Three actuators of a robot's leg meet at this part, and the foot hangs from it. The datum is a point on the lower rod's axis: z runs along the rod toward the foot, y is up, x across.

- Lower rod: steel tube, 28 mm outside, arriving from −z. Run fully in, its housing comes to z = −19, and 3.25 mm nearer in an overrun.
- Two upper actuators end in eyes with spherical bearings, 12 mm wide, centred at x = ±30, y = 65, z = 0. Their pins have 13 mm shanks and 15 × 2 mm heads, and meet in a 13 mm spacer between the eyes.
- Foot: an M12 stud and a 58 mm spring seat, on a face through y = 10, z = 45, tilted 45° to the rod.
- Loads: 1.82 kN up from the foot, 170 N m of bending into the rod, 5.64 kN peak at each eye.
- Wet, dirty ground.
- 30 a year.

The eyes sit well above the rod, so the part must pass 170 N m into a round tube without slipping. It is milled from one block of 6061-T6, with a body 52 mm wide, and anodised.

The rod's seat is 33 mm deep, from z = −14 to 19, and stays clear of the housing in an overrun. A slit below lets two M6 screws clamp it. A third M6 screw passes through the rod, and a dog-point screw keys it.

A cross bar carries three ears, so each eye is held on both sides. The gaps are 30 mm wide, with 4 mm radii at their roots. The outer ears are 10 mm thick with 10 mm noses. If each takes half of an eye's peak, 2.82 kN acts 31 mm above the bar's middle and twists its end, 16 × 28 mm, with 87 N m: about 50 MPa of shear. Counterbores sink the pin heads.

The 45° sole has an M12 thread, 21 mm deep. The toe's corners are cut back to follow the round spring seat.

CAD program (FreeCAD, mm):

```python
"""Ankle."""

import math
import FreeCAD as App
import Part
from FreeCAD import Vector

LEG_TILT = 45
EYE_RISE, EYE_SPREAD = 65, 30  # rod eyes, from the lower rod
LEAD_IN = 0.5
PITCH = {3: 0.5, 4: 0.7, 5: 0.8, 6: 1, 8: 1.25, 12: 1.75}
CORE = {3: 2.5, 4: 3.3, 5: 4.2, 6: 5, 8: 6.8, 12: 10.2}
CLEAR = {3: 3.4, 4: 4.5, 5: 5.5, 6: 6.6, 8: 9}
END_PLAY = 0.1
SLIT = 1.5
ROD_D = 28
DOG_THREAD = 6
ANKLE_W, ANKLE_FACE, ANKLE_ROD_END, ANKLE_BOTTOM = 52, -14, 19, -27
ANKLE_BAR_LOW, ANKLE_TOP, ANKLE_BAR_END, ANKLE_FILLET = 26, 42, 14, 6.5
ANKLE_EAR_OUT, ANKLE_GAP, ANKLE_NOSE, ANKLE_BEVEL, ANKLE_BEVEL_H = 55, 30, 10, 13, 35
ANKLE_BLEND = 4  # at the roots of the ears, and on the corners of their bar
ANKLE_SLOT = (9, 22, 56)  # width, length, y
ANKLE_CROSS_SCREW, ANKLE_SET_SCREW = (0, 3), (0, 13)  # y, z
ANKLE_SCREWS, ANKLE_SLIT_END = [(-20.5, -8), (-20.5, 3), ANKLE_CROSS_SCREW], 2  # the slit parts the floor of the rod's seat too
EAR_BORE = 13
ANKLE_PIN_HEAD = (15, 2)
SEAT_Y = 10
SEAT_Z = 45
STUD_D = 12
STUD_DEPTH = 21
SEAT_FACE = App.Placement(Vector(0, SEAT_Y, SEAT_Z), App.Rotation(Vector(1, 0, 0), LEG_TILT - 180))  # the ankle's sole; z points up into the ankle


def bore(part, places, d, depth, lead=0):
    """Holes into the part from each place (point, direction), with a lead-in."""
    for point, way in places:
        part = part.cut(Part.makeCylinder(d / 2, depth, point, way))
        if lead:
            part = part.cut(Part.makeCone(d / 2 + lead, d / 2, lead, point, way))
    return part


def tapped(part, places, d, depth):
    """Blind threads, drilled two pitches deeper."""
    part = bore(part, places, d, depth)
    return bore(part, places, CORE[d], depth + 2 * PITCH[d])


def outline(points):
    return Part.Face(Part.makePolygon([*points, points[0]]))


def lug(nose, root, length, eye):
    """A round nose about the eye, across x, with flanks that run to a root of that half width, length along -y."""
    turn = math.atan2(length, root) - math.acos(nose / math.hypot(root, length))
    x, y = nose * math.cos(turn), nose * math.sin(turn)
    a, b, c, d = [eye + Vector(0, -v, u) for u, v in ((x, y), (root, length), (-root, length), (-x, y))]
    flanks = Part.makePolygon([a, b, c, d])
    arc = Part.Arc(d, eye + Vector(0, nose, 0), a).toShape()
    return Part.Face(Part.Wire([*flanks.Edges, arc]))


def across(face, half):
    """The face, drawn at x = 0, extruded to both sides."""
    return face.translated(Vector(-half, 0, 0)).extrude(Vector(2 * half, 0, 0))


def upright(shape):
    return [e for e in shape.Edges if e.BoundBox.ZLength > 1]


ANKLE_PINS = [(Vector(s * ANKLE_EAR_OUT, EYE_RISE, 0), Vector(-s, 0, 0)) for s in (-1, 1)]

sole = lambda u, up=0: SEAT_FACE.multVec(Vector(0, -u, up))
inward = SEAT_FACE.Rotation.multVec(Vector(0, 0, 1))
toe = ANKLE_W / 2
front, heel = [rise / math.sin(math.radians(LEG_TILT)) for rise in (ANKLE_TOP - sole(toe).y, ANKLE_BOTTOM - SEAT_Y)]
side = [Vector(0, ANKLE_BOTTOM, ANKLE_FACE), Vector(0, ANKLE_TOP, ANKLE_FACE), sole(toe, front), sole(toe), sole(heel)]
ear = lug(ANKLE_NOSE, ANKLE_BAR_END, EYE_RISE - ANKLE_TOP, Vector(0, EYE_RISE, 0))

ankle = across(outline(side), toe)

# the toe's corners are cut to follow the spring seat
for s in (-1, 1):
    corner = [(s * (toe - ANKLE_BEVEL - 1), -toe - 1), (s * (toe + 1), ANKLE_BEVEL + 1 - toe), (s * (toe + 1), -toe - 1)]
    corner = outline([SEAT_FACE.multVec(Vector(x, y, 0)) for x, y in corner])
    ankle = ankle.cut(corner.extrude(inward * ANKLE_BEVEL_H))

ankle = ankle.fuse(across(ear, EYE_SPREAD - ANKLE_GAP / 2 + ANKLE_BLEND)).removeSplitter()
root = Vector(0, ANKLE_TOP, ANKLE_BAR_END)
ankle = ankle.makeFillet(ANKLE_FILLET, [e for e in ankle.Edges if e.CenterOfMass.distanceToPoint(root) < 0.01])

bar = Part.makeBox(2 * ANKLE_EAR_OUT, ANKLE_TOP - ANKLE_BAR_LOW, ANKLE_BAR_END - ANKLE_FACE, Vector(-ANKLE_EAR_OUT, ANKLE_BAR_LOW, ANKLE_FACE))
bar = bar.makeFillet(ANKLE_BLEND, [e for e in upright(bar) if e.CenterOfMass.y < ANKLE_BAR_LOW + 1])
ankle = ankle.fuse(bar).removeSplitter()
ankle = ankle.fuse(across(ear, ANKLE_EAR_OUT)).removeSplitter()

# the gaps between the three ears
height = ANKLE_BAR_END - ANKLE_FACE + ANKLE_FILLET
for s in (-1, 1):
    gap = Part.makeBox(ANKLE_GAP, EYE_RISE, height, Vector(s * EYE_SPREAD - ANKLE_GAP / 2, ANKLE_TOP, ANKLE_FACE))
    ankle = ankle.cut(gap.makeFillet(ANKLE_BLEND, upright(gap)))

width, length, y = ANKLE_SLOT
r, low, high = width / 2, y - (length - width) / 2, y + (length - width) / 2
slot = Part.Wire([
    Part.LineSegment(Vector(r, low, ANKLE_FACE), Vector(r, high, ANKLE_FACE)).toShape(),
    Part.Arc(Vector(r, high, ANKLE_FACE), Vector(0, high + r, ANKLE_FACE), Vector(-r, high, ANKLE_FACE)).toShape(),
    Part.LineSegment(Vector(-r, high, ANKLE_FACE), Vector(-r, low, ANKLE_FACE)).toShape(),
    Part.Arc(Vector(-r, low, ANKLE_FACE), Vector(0, low - r, ANKLE_FACE), Vector(r, low, ANKLE_FACE)).toShape(),
])
ankle = ankle.cut(Part.Face(slot).extrude(Vector(0, 0, height)))

ankle = bore(ankle, ANKLE_PINS[:1], EAR_BORE, 2 * ANKLE_EAR_OUT)
ankle = bore(ankle, ANKLE_PINS, ANKLE_PIN_HEAD[0] + 0.5, ANKLE_PIN_HEAD[1] + END_PLAY)
ankle = bore(ankle, [(point + way * (ANKLE_PIN_HEAD[1] + END_PLAY), way) for point, way in ANKLE_PINS], EAR_BORE, LEAD_IN, LEAD_IN)
ankle = bore(ankle, [(Vector(0, 0, ANKLE_FACE), Vector(0, 0, 1))], ROD_D, ANKLE_ROD_END - ANKLE_FACE, LEAD_IN)
ankle = ankle.cut(Part.makeBox(SLIT, 40, 100, Vector(-SLIT / 2, ANKLE_SLIT_END - 40, -50)))
clamp = [(Vector(-toe, y, z), Vector(1, 0, 0)) for y, z in ANKLE_SCREWS]
ankle = bore(ankle, clamp, 6, ANKLE_W)
ankle = bore(ankle, clamp, CLEAR[6], toe)
ankle = bore(ankle, [(Vector(toe, *ANKLE_SET_SCREW), Vector(-1, 0, 0))], DOG_THREAD, toe)
ankle = tapped(ankle, [(SEAT_FACE.Base, inward)], STUD_D, STUD_DEPTH)

result = ankle.removeSplitter()
Part.show(result)
```
